In a robot's wrist a small shaft takes the drive from a belt pulley to a mitre gear. Distances run along the shaft from the point where the two gear axes cross.

- Gear: 8 mm bore with a 3 mm keyway, its hub ending at 37 mm. The mating gear needs the first 12 mm free. The middle of the teeth lies 8.4 mm along the shaft and 8.4 mm from its axis.
- Two 608 bearings (8 × 22 × 7) lie at 37 to 44 and 57 to 64 mm, with an 8 mm lip seal between them, at 46 to 51 mm.
- Pulley: 8 mm bore with a 3 mm keyway, from 66 to 79 mm.
- Peak torque is 1.4 N m, belt pull up to 220 N, speed 4,200 rpm.
- The shaft is pushed in from the pulley's end and must stop in the right place.
- Yearly need: 300.

Everything on the shaft has an 8 mm bore, so the diameter is given, and only strength and the seal's track have to be checked. The belt pulls 12 mm outside the nearer bearing's middle: 220 × 12 = 2,640 N mm, or 53 MPa in an 8 mm round. The gear bends the shaft more. Its teeth push with 1,400 / 8.4 = 167 N, 32.1 mm from the middle of the bearing beside it: 5,350 N mm, or 5,450 with the 43 N that parts the gears. That is 108 MPa. Torsion, taken on the 6.2 mm left under a keyseat, is 30 MPa. C45 steel stands about 250 MPa of bending as it turns, and half that at the edge of a tight ring, so it carries both without hardening.

The seal does ask for hardening. On soft, turned steel its lip would wear a groove, and the turning marks could pump grease past it. So the shaft is induction-hardened to at least 45 HRC from 45 to 52 mm, and ground there without feed to Ra 0.2 to 0.8 µm. The gear's keyseat passes the lip as the shaft goes in, so its edges are rounded first.

It is turned from bar, 61 mm long, from 18 to 79 mm. The only step is a collar 11 mm across and 2 mm wide. It stops against the outer bearing's inner ring, clear of the outer ring, and keeps the pulley 2 mm away.

The bearing length is ground to 0.004 mm over size, so the rings don't creep. The pulley's end is 0.01 under, so the pulley slides on. Both keyseats are 10 mm long and on the same side, so one clamping mills them.

The model, in CadQuery:

```python
"""Cross shaft."""

import cadquery as cq

EDGE = 0.3  # chamfer on every sharp edge
PLAY = 0.03  # a third of it comes off the pulley's end

MOTOR_SHAFT_D = 8
KEY_W, KEY_OUT = 3, 1.2
PULLEY_X = 66
PULLEY_W = 13
BEARING_BORE = 8
MITRE_SCREW_AT = 30
SHOULDER_D, K5 = 11, 0.004  # the collar's diameter, and what the bearing length has over a bearing's bore
BOSS_END = PULLEY_X - 2
CROSS_BEGIN, CROSS_END = 18, PULLEY_X + PULLEY_W
CROSS_KEYS, KEY_L = (MITRE_SCREW_AT, PULLEY_X + PULLEY_W / 2), 10
KEY_TOP = MOTOR_SHAFT_D / 2 + KEY_OUT
KEY_FLOOR = KEY_TOP - KEY_W

bearing_r = (BEARING_BORE + K5) / 2
shoulder_r = SHOULDER_D / 2
pulley_r = (BEARING_BORE - PLAY / 3) / 2

# The (radius, z) corners of the turned outside, closed along the axis
CROSS_OUTSIDE = [
    (0, CROSS_BEGIN),
    (bearing_r - EDGE, CROSS_BEGIN),
    (bearing_r, CROSS_BEGIN + EDGE),
    (bearing_r, BOSS_END),
    (shoulder_r - EDGE, BOSS_END),
    (shoulder_r, BOSS_END + EDGE),
    (shoulder_r, PULLEY_X - EDGE),
    (shoulder_r - EDGE, PULLEY_X),
    (pulley_r, PULLEY_X),
    (pulley_r, CROSS_END - EDGE),
    (pulley_r - EDGE, CROSS_END),
    (0, CROSS_END),
]

shaft = cq.Workplane("XZ").polyline(CROSS_OUTSIDE).close().revolve(360, (0, 0), (0, 1))

# Round-ended keyseats, on the +x side of the shaft
keyseats = (
    cq.Workplane("YZ")
    .workplane(offset=KEY_FLOOR)
    .pushPoints([(0, middle) for middle in CROSS_KEYS])
    .slot2D(KEY_L, KEY_W, 90)
    .extrude(KEY_W)
)

result = shaft.cut(keyseats)
```
